- Carries the rotating ball screw nut of a robot's vertical shaft above the arm's frame.
- Datum: the shaft axis, x toward the elbow.
- Nut's bearing ring, from above: body Ø48, flange Ø64 and 6 thick, four M4 x 12 on Ø56 at 45°.
- Frame posts below, Ø8: M4, 10 deep, at (0, ±36.2) and (26.5, ±34).
- Two 4 mm dowels stand 5 mm out of the frame at (13.5, ±35).
- The screw must line up with a spline nut lower in the frame, also after a repair.
- Thrust 345 N at peak, either way.
- The cover's inside is 40.4 mm from the axis round the nose, and 41.1 mm straight to either side at x 0.

Alignment decides this part: the shaft runs in two nuts, and a plate set aside would bind it. So the 48 mm seat and both dowel features are milled in one set-up, in a laser-cut 6061-T6 blank.

One dowel fits a round 4 mm hole and places the plate. The other fits a slot 4.02 mm wide with 1 mm of float along the line between the dowels. It only stops the plate turning, so small errors in their spacing don't matter. The post holes are 4.5 mm, half a millimetre over the screws, and leave location to the dowels.

The plate is 6 mm thick. That gives the ring's M4 screws six millimetres of thread, one and a half diameters, and leaves 8 mm of M4 x 14 screws for the posts. The ring's four screws share the thrust, 86 N each. At the posts it acts in line with the foremost pair, so those two screws carry it all, 173 N each, which is still little for an M4. The outline follows the seat and posts closely and reaches 40.6 mm at the foremost pair, just inside the cover.

The part in OpenSCAD (millimetres):

```openscad
// Screw nut plate.

$fn = 192;

ARM_2 = 175;
NOSE = [-ARM_2, 0]; // the shaft, seen from the elbow's axis, as posts and dowels are listed below; z = 0 is the plate's underside
CLEAR_4 = 4.5;
LEAD_IN = 0.5;
eps = 0.01;

function circle_of(d, count, start = 0) =
    [for (k = [0 : count - 1]) d / 2 * [cos(start + 360 * k / count), sin(start + 360 * k / count)]];

function pair(x, y) = [[x, -y], [x, y]];

function moved(points, by) = [for (p = points) p + by];

DOWEL = 4;
RING_D = 48;
RING_SCREWS = circle_of(56, 4, 45);
NUT_PLATE_THICK = 6;
NUT_POSTS = moved(concat(pair(NOSE[0], 36.2), pair(-148.5, 34)), [ARM_2, 0]);
NUT_DOWELS = moved(pair(-161.5, 35), [ARM_2, 0]);

DOWEL_SLIP = 0.02;
NUT_PLATE_R = 35;
NUT_PLATE_HOLE = NUT_DOWELS[0];
NUT_PLATE_SLOT_AT = NUT_DOWELS[1];
DOWEL_FLOAT = 1;

module disc(at, r) {
    translate(at) circle(r);
}

// Round the shaft on the -x side, flat across the +x side.
module outline() {
    hull() {
        intersection() {
            circle(NUT_PLATE_R);
            translate([-2 * NUT_PLATE_R, -NUT_PLATE_R]) square(2 * NUT_PLATE_R);
        }
        for (p = NUT_POSTS) disc(p, 4.4);
        for (p = pair(28, 14)) disc(p, 6);
    }
}

// A bore with a flat floor and a lead-in, down from z = 0.
module seat(d, depth, lead = LEAD_IN) {
    translate([0, 0, -depth]) cylinder(d = d, h = depth);
    translate([0, 0, -lead]) cylinder(r1 = d / 2, r2 = d / 2 + lead + eps, h = lead + eps);
}

module holes(points, d) {
    for (p = points) disc(p, d / 2);
}

// The dowel's slot runs along the line between the two dowels.
module dowel_slot() {
    hull()
        for (y = [-DOWEL_FLOAT / 2, DOWEL_FLOAT / 2])
            disc(NUT_PLATE_SLOT_AT + [0, y], (DOWEL + DOWEL_SLIP) / 2);
}

module nut_plate() {
    difference() {
        linear_extrude(NUT_PLATE_THICK)
            difference() {
                outline();
                holes(RING_SCREWS, 4);
                holes(NUT_POSTS, CLEAR_4);
                holes([NUT_PLATE_HOLE], DOWEL);
                dowel_slot();
            }
        translate([0, 0, NUT_PLATE_THICK]) seat(RING_D, NUT_PLATE_THICK + eps);
    }
}

nut_plate();
```
